- Guides a steel piston in a hard-anodised aluminium bore, so that metal never touches metal.
- Groove in the piston: 22 mm root, 3.5 mm wide. The piston beside it is 24.5 mm across, and the ring has to get over that.
- Bore: 25 mm as machined, about 24.975 after coating.
- Side load: up to 443 N, while sliding at up to 200 mm/s and turning 90 degrees.
- Play: no more than 0.027 mm a side, or a cam inside the piston starts to take the load.
- Greased, dry air, -20 to 80 °C.
- 2,000 a year.

Acetal slides well on a greased hard coat and springs back after being opened, so the ring can be one piece with a slit. At this volume turning it from rod needs no mould.

It fills the groove's 22 mm root and measures 24.94 mm outside. Against the coated bore that leaves 0.0175 mm a side, inside the 0.027 allowed. It is 3.38 mm wide, with 0.12 mm of end play. The load spreads to 443 / (25 × 3.38) = 5.2 MPa.

To pass the 24.5 mm piston the ring must open by about π × 2.5 = 7.9 mm at the slit, which a 1.47 mm thick section does by bending. The slit is 2 mm wide and cut straight. It needn't seal, and it gives the plastic room to grow when warm.

CAD program (OpenSCAD, mm):

```openscad
// Wear ring.

$fn = 96;

BORE = 25;
WEAR_W = 3.5;
WEAR_ROOT = 22;
WEAR_PLAY = 0.06;
WEAR_END_PLAY = 0.12;
WEAR_GAP = 2;
eps = 0.01;

// A (radius, height) rectangle, to revolve about Z.
module ring_section(inner_d, outer_d, z, width) {
    translate([inner_d / 2, z])
        square([(outer_d - inner_d) / 2, width]);
}

module ring() {
    difference() {
        rotate_extrude()
            ring_section(WEAR_ROOT, BORE - WEAR_PLAY, 0, WEAR_W - WEAR_END_PLAY);
        translate([-WEAR_GAP / 2, BORE / 4, -eps])
            cube([WEAR_GAP, BORE / 2, WEAR_W + eps]);
    }
}

ring();
```
